Behind a truck's front bumper, a level stiffening plate with its top 84 mm above the floor has to be hung from the floor plate, whose underside is 170 above the floor, by a wall that also shuts the space between them toward the wheels. From the centre line and the front ends of the side plates, whose inner faces are 650 mm apart, two casters sweep 87 mm round axes 228 to each side and 78 behind, and struts 120 to each side brace the wall from the rear against a push of 3.9 kN. A scanner 80 mm wide, 96 to 182 above the floor, goes through on the centre line from the front, with its top in a notch of the floor plate, and nothing may block its view ahead of its axis, which lies 47 ahead; 200 walls are needed a year.

The wall has to stay behind the scanner's axis, ahead of the casters, and still reach the side plates. A straight sheet can't end at their front edges, so I bend it twice.

It is 6 mm S235, laser cut, 86 mm high. The middle 380 mm runs across the truck with its front face 32 mm ahead of the side plates, 15 behind the scanner's axis. From there each end turns back by 11 degrees to the front edge of its side plate and passes the caster's sweep with about 8 mm.

The scanner's opening is 86 mm wide, 3 mm more than the scanner at each side. It starts 93 mm above the floor and is open at the top, since the scanner reaches higher than the wall. A 9 mm strip below it keeps the wall in one piece for welding. The struts take the push, so the wall needs no ribs.

The part in build123d (millimetres):

```python
"""Slit wall. Hangs the sill, which is the level stiffening plate, from the floor plate, and shuts the scanner's slit between them toward the wheels.
The front faces -y: the side plates' front ends lie at y = -368, the centre line at x = 0 and the floor at z = 0."""

import math
from build123d import *

def sin(angle):
    return math.sin(math.radians(angle))


def tan(angle):
    return math.tan(math.radians(angle))


BODY_HALF = 335
SIDE_T = 10
INNER_HALF = BODY_HALF - SIDE_T
SIDE_FRONT_Y = -368
FLOOR_TOP, FLOOR_T = 190, 20
FLOOR_Z = FLOOR_TOP - FLOOR_T
SKIRT_T = 6
SILL_Z, SILL_T, SILL_REAR, SILL_KNEE = 76, 8, -394, 190  # sill, wall and struts lead a blow on the bumper into the floor plate and the side plates
SCANNER_W = 80
SCANNER_H = 86
SCANNER_TOP = 182
SCANNER_ROOM = 3  # play in the wall's opening, at each side of the scanner and below it
SCANNER_GAP_HALF = SCANNER_W / 2 + SCANNER_ROOM
SCANNER_GAP_Z = SCANNER_TOP - SCANNER_H - SCANNER_ROOM


def outline(corners, mode=Mode.ADD):
    """A polygon in the current sketch. A corner (x, y, r) is rounded."""
    points, arcs = [Vector(*c[:2]) for c in corners], []
    for k, corner in enumerate(corners):
        here, radius = points[k], corner[2] if len(corner) > 2 else 0
        back, ahead = (points[k - 1] - here).normalized(), (points[(k + 1) % len(points)] - here).normalized()
        half = back.get_angle(ahead) / 2
        run = radius / tan(half)
        arcs.append((here + back * run, here + (back + ahead).normalized() * (radius / sin(half) - radius), here + ahead * run) if radius else (here, None, here))
    joined(arcs, mode)


def joined(arcs, mode):
    """The face inside arcs (start, middle, end) and the lines between them."""
    edges = []
    for (start, middle, end), following in zip(arcs, [*arcs[1:], arcs[0]]):
        if middle is not None:
            edges.append(Edge.make_three_point_arc(start, middle, end))
        if (following[0] - end).length > 1e-6:
            edges.append(Edge.make_line(end, following[0]))
    face = Face(Wire(edges))
    add(face if face.normal_at().Z > 0 else -face, mode=mode)


def strip(points, thickness, radius):
    """Section of bent sheet: one face follows the points, the metal lies to their left; radius is the inner one, unless a point (x, y, r) has its own."""
    inner, points = [p[2] if len(p) > 2 else radius for p in points], [Vector(*p[:2]) for p in points]
    lefts = [Vector(a.Y - b.Y, b.X - a.X).normalized() for a, b in zip(points, points[1:])]
    near, far = [], []
    for k, p in enumerate(points):
        a, b = lefts[max(k - 1, 0)], lefts[min(k, len(lefts) - 1)]
        q, turn = p + (a + b) * (thickness / (1 + a.dot(b))), a.cross(b).Z
        radii = (0, 0) if abs(turn) < 1e-9 else (inner[k] + thickness, inner[k]) if turn > 0 else (inner[k], inner[k] + thickness)
        near.append((p.X, p.Y, radii[0]))
        far.append((q.X, q.Y, radii[1]))
    outline(near + far[::-1])


def rectangle(x0, x1, y0, y1, radius=0, mode=Mode.ADD):
    outline([(x0, y0, radius), (x1, y0, radius), (x1, y1, radius), (x0, y1, radius)], mode)


def sill_back():
    """The rear edge of the sill, from right to left; it passes in front of the casters."""
    right = [(INNER_HALF, SIDE_FRONT_Y), (SILL_KNEE, SILL_REAR)]
    return right + [(-x, y) for x, y in right[::-1]]


with BuildPart() as wall:
    with BuildSketch(Plane.XY.offset(SILL_Z + SILL_T)):
        strip(sill_back(), SKIRT_T, SKIRT_T)
    extrude(amount=FLOOR_Z - SILL_Z - SILL_T)
    with BuildSketch(Plane.XZ.offset(-SILL_REAR)):
        rectangle(-SCANNER_GAP_HALF, SCANNER_GAP_HALF, SCANNER_GAP_Z, FLOOR_TOP, 6)
    extrude(amount=SKIRT_T, mode=Mode.SUBTRACT)

result = wall.part
```
